Please design the light seal between a machine's roof and the top of its lift-up hood. Forty a year.

The roof's front edge is a folded sheet with a flat underside. Take that underside as height zero, and the foremost point of the fold as depth zero. The flat runs from 3 to 53 mm depth. The roof's edge is 610 mm wide.

The shut hood has a sheet lip whose rear face leans backward as it goes down: depth 0.3 mm at 7 mm under the roof, 1.2 mm at 10 mm, 3.5 mm at 18 mm. The lip passes upward when the hood opens and downward when it shuts. It runs between two hood arms whose inner faces are 614 mm apart; these must not rub.

The seal bears no weight. It sees stray laser light and solder fume indoors.

The lip wipes past the seal instead of landing on it, so the material must give sideways with little force. I choose soft closed-cell EPDM foam, black with carbon so that it stops the laser's light as well as the fume. It is cut from 10 mm sheet and glued under the roof's flat.

The strip's front face stands 0.3 mm ahead of the fold. At its lower edge, 10 mm down, the lip is at 1.2 mm depth, so it presses in 1.5 mm. Higher up the contact is lighter, which lets the lip slide off as the hood opens.

The strip is 19.5 mm deep from front to back. Some 16 mm of that is on the flat, which gives the glue enough area against the wiping. Its length is 613.6 mm, 0.2 mm short of each arm; each end hangs 1.8 mm past the roof's edge, unglued. Soft foam of this length is cut only to about 1 mm, and a strip 1 mm too long would press 0.3 mm into each arm. Once the hood is on, trim any end that touches. The corners have a 2 mm radius. The cutting die for so plain a rectangle is cheap.

CAD program (CadQuery, mm):

```python
"""Top seal. z = 0 is the roof's underside; y runs rearward, and the fold's foremost point is at y = 178.8."""

import cadquery as cq

HOOD_HALF = 315
ARM = 8
TOP_SEAL, TOP_SEAL_Y = 10, (178.5, 198)
LIP_HALF = HOOD_HALF - ARM - 0.2

result = (
    cq.Workplane("XY", origin=(0, sum(TOP_SEAL_Y) / 2, -TOP_SEAL))
    .rect(2 * LIP_HALF, TOP_SEAL_Y[1] - TOP_SEAL_Y[0])
    .extrude(TOP_SEAL)
    .edges("|Z")
    .fillet(2)
)
```
